The upper half of a greased worm gearbox meets its base 35.5 mm above the glass, at the level of the worm's axis; x and y are from the output shaft. Inside turn a wheel 58 mm across and 7 wide, centred on that level with a hub up to 39.5, and a worm of 8.6 mm along x at y = 31.8. The lid seats the shaft's upper bearing, 16 x 5 mm, from 40.1 to 45.1, and half of the worm's bearing, 10 x 4 mm, from x = 14.5, and of a steel motor plate, 33 x 15 x 1.5 mm, from x = -28. Behind the plate, toward -x, stands the motor, 27.7 mm across on the worm's axis. The base has screw holes for 2.9 mm screws at (-15, 44), (30.5, 19.8) and (-14.8, -33.3), and 2.5 mm pins at (-6.5, 42.5) and (-29.3, -19). At a stall the upper bearing pushes sideways with up to 100 N. Damp air surrounds it; 120,000 a year.

Wheel and worm only mesh well if their bearings keep their distance. So the material must not swell in damp air, which rules out nylon: PBT with 30% glass is moulded to size, and one core forms both bearing seats.

The split through the worm's axis makes every seat open toward it, so the lid leaves its mould in a straight pull, and the drive is laid in from above. Slanted lead-ins guide the motor plate and the worm's bearing home.

The shaft's bearing slides into a 16.03 mm seat and stops on a shoulder at 45.1. Its 100 N spread over 16 x 4.8 mm is 1.3 MPa. A boss 20 mm across surrounds it.

Walls are about 2 mm, but thicker beside the motor plate. The corner between plate, worm and wheel, at (-21.1, 23.9), would be 4.6 mm thick and 7.3 high if it were solid, and could sink or hold a void. So a hole 2 mm across and 5.5 deep is cored there from the split, which leaves 1.3 mm beside it at the thinnest and 1.8 above. The wheel has 0.6 mm of room at its tips and 0.7 at its face, which keeps the grease close. Three ears take the screws, and two smaller ones have 2.58 mm holes for the pins, which line up the halves.

The model, in CadQuery:

```python
"""Gearbox lid."""

import math
import cadquery as cq

DRAFT = 1
CLEAR = 3.2
AXIS_Z = 35.5  # worm axis, middle of the wheel and split of the gearbox
MODULE = 0.8
TEETH = 70
WORM_PITCH_D = 7
HELIX = math.degrees(math.asin(MODULE / WORM_PITCH_D))  # the worm's lead angle, and the slant of the wheel's teeth
LEAD = math.pi * MODULE / math.cos(math.radians(HELIX))
WHEEL_R = TEETH * LEAD / (2 * math.pi)
MESH_ROOM = 0.15  # the acetal wheel grows 0.13 when 50 K warm; cold, the mesh has 0.16 of play and 0.35 at the tips
WORM_Y = WHEEL_R + WORM_PITCH_D / 2 + MESH_ROOM
MOTOR_X = -28
TAIL_X = 14.5
WORM_END_X = 21
MOTOR_D = 27.7
PLATE_W = 33
PLATE_H = 15
PLATE_T = 1.5
MAIN_BEARING, TAIL_BEARING = (8, 16, 5, 10.6), (3, 10, 4, 5.2)  # 688 and 623: bore, outside, width, inner ring
BEARING_Z, BEARING_SEATS = (24.5, 40.1), (15.93, 16.03)  # the lower one is pressed in, the upper one slides; a shoulder backs each
CASE_R, CASE_DEEP, CASE_WALL, CASE_BOSS_D, EAR_T, EAR_D = 31.7, 6.3, 2.1, 20, 2, 8
EAR_R, EAR_Y, DOWEL_D = 36.4, 44, 2.5


def polar(radius, angle):
    return radius * math.cos(math.radians(angle)), radius * math.sin(math.radians(angle))


def post(x, y, d, start, end, draft=DRAFT):
    """A boss or a cored hole along Z: d across at the level start, narrowing toward the level end."""
    return cq.Workplane("XY", origin=(x, y, start)).circle(d / 2).extrude(end - start, taper=draft)


def block(xs, ys, start, end, corner=0, draft=DRAFT):
    """A drafted rib, pad or pocket between two x and two y."""
    outline = cq.Sketch().rect(xs[1] - xs[0], ys[1] - ys[0])
    if corner:
        outline = outline.vertices().fillet(corner).reset()
    centre = (sum(xs) / 2, sum(ys) / 2, start)
    return cq.Workplane("XY", origin=centre).placeSketch(outline).extrude(end - start, taper=draft)


def along(d, a, b):
    """A cylinder on the worm's axis, from x = a to x = b."""
    return cq.Workplane("YZ", origin=(a, WORM_Y, AXIS_Z)).circle(d / 2).extrude(b - a)


def across(half):
    return WORM_Y - half, WORM_Y + half


CASE_SCREWS = [(-15, EAR_Y), polar(EAR_R, 33), polar(EAR_R, 246)]
CASE_DOWELS = [(-6.5, EAR_Y - 1.5), polar(EAR_R - 1.5, 213)]


def inward(x, y):
    """Where an ear meets the gearbox's wall."""
    return (x, EAR_Y - 6) if y > EAR_R else polar(CASE_R - 1, math.degrees(math.atan2(y, x)))


def ear(centre, width):
    root = inward(*centre)
    angle = math.degrees(math.atan2(centre[1] - root[1], centre[0] - root[0]))
    return (
        cq.Workplane("XY", origin=((centre[0] + root[0]) / 2, (centre[1] + root[1]) / 2, AXIS_Z))
        .slot2D(math.dist(centre, root) + width, width, angle)
        .extrude(EAR_T)
    )


def motor_notch():
    """The opening behind the motor plate; its sides lean, since the mould's halves shut on each other there."""
    return block((MOTOR_X - 6, MOTOR_X + 4), across(MOTOR_D / 2 + 0.4), AXIS_Z, AXIS_Z + 11, draft=4)


def gearbox_half(boss_z):
    """Wheel chamber, worm trough, seats of the tail bearing and the motor plate, ears."""
    front, (_, tail_d, tail_w, _) = MOTOR_X + PLATE_T, TAIL_BEARING
    half = (
        post(0, 0, 2 * CASE_R, AXIS_Z, AXIS_Z + CASE_DEEP)
        .union(block((front + 3, TAIL_X - 1), (WORM_Y - 10, WORM_Y + 7.4), AXIS_Z, AXIS_Z + 7.3, 1))
        .union(
            along(tail_d + 2 * CASE_WALL + 0.4, TAIL_X - 2, WORM_END_X + 2.5)
            .intersect(block((TAIL_X - 3, WORM_END_X + 2.4), across(9), AXIS_Z, AXIS_Z + 9))
        )
        .union(block((MOTOR_X - 2.2, front + 4.9), across(PLATE_W / 2 + 2), AXIS_Z, AXIS_Z + PLATE_H / 2 + 2, 1.2))
        .union(post(0, 0, CASE_BOSS_D, AXIS_Z + CASE_DEEP, boss_z, DRAFT / 2))
    )
    for p in CASE_SCREWS:
        half = half.union(ear(p, EAR_D))
    for p in CASE_DOWELS:
        half = half.union(ear(p, EAR_D - 2))
    half = (
        half.cut(post(0, 0, 2 * (CASE_R - CASE_WALL), AXIS_Z, AXIS_Z + CASE_DEEP - CASE_WALL))
        .cut(block((front + 1, TAIL_X - 1.5), across(5.6), AXIS_Z, AXIS_Z + 5.5))
        .cut(block((front - 0.5, front + 3.1), across(PLATE_W / 2 - 1.6), AXIS_Z, AXIS_Z + PLATE_H / 2))
        .cut(block((MOTOR_X - 0.09, front + 0.09), across(PLATE_W / 2 + 0.12), AXIS_Z, AXIS_Z + PLATE_H / 2, draft=DRAFT / 2))
        .cut(block((MOTOR_X - 4, MOTOR_X + 0.25), across(PLATE_W), AXIS_Z, AXIS_Z + 11).intersect(motor_notch()))
        .cut(along(tail_d, TAIL_X - 0.03, TAIL_X + tail_w + 0.03))
        .cut(along(tail_d - 2, TAIL_X - 3, WORM_END_X + 0.7))
    )
    seats = (MOTOR_X, front, PLATE_W / 2), (TAIL_X, TAIL_X + tail_w, tail_d / 2)
    for a, b, side in seats:
        half = half.cut(block((a - 0.4, b + 0.4), across(side + 0.4), AXIS_Z, AXIS_Z + 1.2, draft=25))  # lead-ins
    return half


seat, mouth, r = BEARING_Z[1] + MAIN_BEARING[2], AXIS_Z + CASE_DEEP - CASE_WALL, BEARING_SEATS[1] / 2
bearing_seat = (
    cq.Workplane("XZ")
    .polyline([(0, mouth - 0.1), (r + 0.5, mouth - 0.1), (r, mouth + 0.6), (r, seat), (6.8, seat), (6.8, seat + 0.6), (0, seat + 0.6)])
    .close()
    .revolve(360, (0, 0, 0), (0, 1, 0))
)
split = cq.Workplane("XY", origin=(0, 0, AXIS_Z))
lid = (
    gearbox_half(seat + 2)
    .cut(post(-21.1, 23.9, 2, AXIS_Z, AXIS_Z + 5.5, DRAFT / 2))  # cores the thick corner between plate, worm and wheel, against sinks and voids
    .cut(bearing_seat)
    .cut(split.pushPoints(CASE_SCREWS).circle(CLEAR / 2).extrude(20))
    .cut(split.pushPoints(CASE_DOWELS).circle(DOWEL_D / 2 + 0.04).extrude(20))
)

result = lid
```
